- Bottom closure of the mains-powered control housing of a bedside exerciser. Datum: floor, centre line, front edge.
- The cover's rim is 25 mm up. Its corners (x, y, radius), mirrored: (0, 0, 600), (88, 4, 14), (144.5, 48, 14), (144.5, 170, 18), (84, 214, 25), (68, 264, 10).
- Cover bosses, 8 mm across, end 36 mm up at (±100, 38), (±108, 172), (±66, 226). They take 4.2 × 16 mm tapping screws from below.
- A steel chassis lies 11 mm up, with 19 mm holes round those bosses.
- Feet 8.5 mm high, with M3 screws into the chassis, at (±118, 68) and (±80, 184).
- Under the chassis: M5 screw heads at (±45.5, 205) and (±45.5, 240), M3 screw ends at (±25, 141).
- A rail 110 mm wide, its underside 14 mm up, leaves at the rear.
- Someone may lift the 12 kg machine by the cover.
- Drips and wiping. 1,500 a year.

Mains parts sit above this tray, so it is flame-retardant ABS. The curved outline and the tall screw posts suit injection moulding, and 1,500 a year carries the tool.

The wall is 2.5 mm throughout. The floor's underside rests on the feet at 8.5 mm and its top meets the chassis at 11 mm, so the foot screws clamp it between them. The rim is set in 0.8 mm from the cover's edge, and the walls lean in by 10°, which gives ample draft.

The cover's bosses end 25 mm above the tray's own floor. Six hollow towers rise through the chassis to meet them, open from below, so that short screws reach the bosses and their heads are hidden. At about 15.7 mm across, the towers clear the 19 mm holes.

Openings of 11 mm clear the M5 heads, and 6 mm holes the M3 ends. The rear wall is cut down for the rail.

The model, in build123d:

```python
"""Control tray."""

import math
from build123d import *

foot_h, tray_wall, chassis_t = 8.5, 2.5, 3
deck_z = foot_h + tray_wall + chassis_t
seam_z = 25  # where the cover meets the tray
rail_w = 110
rail_bolts = [(i * 45.5, y) for y in (205, 240, 738, 850) for i in (1, -1)]
side_x = 144.5
control_plan = [(0, 0, 600), (88, 4, 14), (side_x, 48, 14), (side_x, 170, 18), (84, 214, 25), (68, 264, 10)]
control_neck = (control_plan[-1][1], 1)
tower_z = 36
control_towers = [(i * x, y) for x, y in ((100, 38), (108, 172), (66, 226)) for i in (1, -1)]
feet = [(i * x, y) for x, y in ((118, 68), (80, 184), (88, 830), (30, 926)) for i in (1, -1)]
tray_inset, tray_draft = 0.8, 10
motor_y = 122
bracket_bolt = (25, 17)
bracket_y = motor_y + 2
bracket_bolts = [(i * bracket_bolt[0], bracket_y + bracket_bolt[1]) for i in (1, -1)]
hip_y = 920
saddle_x = 52
saddle_bolt = 13
saddle_bolts = [(i * saddle_x, hip_y + k * saddle_bolt) for i in (1, -1) for k in (1, -1)]
X, Y, Z = Vector(1, 0, 0), Vector(0, 1, 0), Vector(0, 0, 1)


def facing(at, way, x=None):
    """A place whose z points along way."""
    return Location(Plane(at, z_dir=way, x_dir=x or (Y if abs(Vector(way).X) > 0.7 else X)))


def rounded_wire(corners, radii, closed):
    """Straight lines through the corners, each corner rounded by its radius."""
    points, marks = [Vector(p) for p in corners], []
    for k, (b, r) in enumerate(zip(points, radii)):
        if not r:
            marks.append((b, None, b))
            continue
        u, v = (points[k - 1] - b).normalized(), (points[(k + 1) % len(points)] - b).normalized()
        half = math.acos(u.dot(v)) / 2
        marks.append((b + u * (r / math.tan(half)), b + (u + v).normalized() * (r / math.sin(half) - r), b + v * (r / math.tan(half))))
    edges = []
    for k, (start, middle, end) in enumerate(marks):
        if middle is not None:
            edges.append(Edge.make_three_point_arc(start, middle, end))
        following = marks[(k + 1) % len(marks)][0]
        if (closed or k < len(marks) - 1) and (following - end).length > 1e-6:
            edges.append(Edge.make_line(end, following))
    return Wire(edges)


def outline(corners):
    """A face from (u, v) or (u, v, radius) corners."""
    face = Face(rounded_wire([c[:2] for c in corners], [c[2] if len(c) > 2 else 0 for c in corners], True))
    return face if face.normal_at().Z > 0 else -face


def mirrored(half):
    """Both halves of a symmetric outline."""
    return half + [(-c[0], *c[1:]) for c in half[::-1] if c[0]]


def shifted(corners, left, closed=True):
    """The corners moved to the left of their sides; rounded corners keep their centres."""
    out = []
    for k, (x, y, r) in enumerate(corners):
        before, after = Vector(x, y) - Vector(corners[k - 1][:2]), Vector(corners[(k + 1) % len(corners)][:2]) - Vector(x, y)
        u, v = (after if k == 0 and not closed else before).normalized(), (before if k == len(corners) - 1 and not closed else after).normalized()
        p = Vector(x, y) + Z.cross(u + v) * (left / (1 + u.dot(v)))
        out.append((p.X, p.Y, r and r - left * math.copysign(1, u.cross(v).Z)))
    return out


def turned(profile):
    with BuildPart() as piece:
        revolve(Plane.XZ * outline(profile), Axis.Z)
    return piece.part


def drill(at, way, d, depth, point=0):
    """Cuts a hole into the piece in hand, from at along way; point is the drill's tip angle."""
    tip = d / 2 / math.tan(math.radians(point / 2)) if point else 0
    add(facing(at, way) * turned([(0, 0), (d / 2, 0), (d / 2, depth), (0, depth + tip)]), mode=Mode.SUBTRACT)


def tray_body(plan, inset):
    """A tray's outer body, or with inset the room in it."""
    top = seam_z + inset
    with BuildPart() as body:
        extrude(Plane.XY.offset(top) * outline(shifted(mirrored(plan), tray_inset + inset * (1 - math.tan(math.radians(tray_draft))))), foot_h + inset - top, taper=tray_draft)
        fillet(body.faces().sort_by(Axis.Z)[0].edges(), 4 - inset)
    return body.part


def tower_body(inset):
    """A screw tower, or with inset the hollow in it, open from below."""
    top = tower_z - inset
    return turned([(0, foot_h + 1 - inset), (7.9 - inset, foot_h + 1 - inset), (7.1 - inset, top), (0, top)])


def tray_rail_opening(neck):
    with BuildPart() as tool:
        extrude(Plane.XZ.offset(-neck[0]) * outline(mirrored([(rail_w / 2 + 0.3, deck_z - 0.3, 1), (rail_w / 2 + 1, seam_z + 2, 0)])), 12, both=True)
    return tool.part


def within(plan, points):
    return [p for p in points if min(c[1] for c in plan) < p[1] < max(c[1] for c in plan)]


plan = control_plan
neck = control_neck
towers = control_towers

with BuildPart() as piece:
    add(tray_body(plan, 0))
    add([tray_body(plan, tray_wall), tray_rail_opening(neck)], mode=Mode.SUBTRACT)
    with Locations(*towers):
        add(tower_body(0))
        add(tower_body(tray_wall), mode=Mode.SUBTRACT)
    for holes, d, depth in ((towers, 4.6, tower_z), (within(plan, feet), 3.6, 5), (within(plan, rail_bolts), 11, 4),
                            (within(plan, bracket_bolts + saddle_bolts), 6, 4)):
        for x, y in holes:
            drill((x, y, foot_h - 1), Z, d, depth)

result = piece.part
```
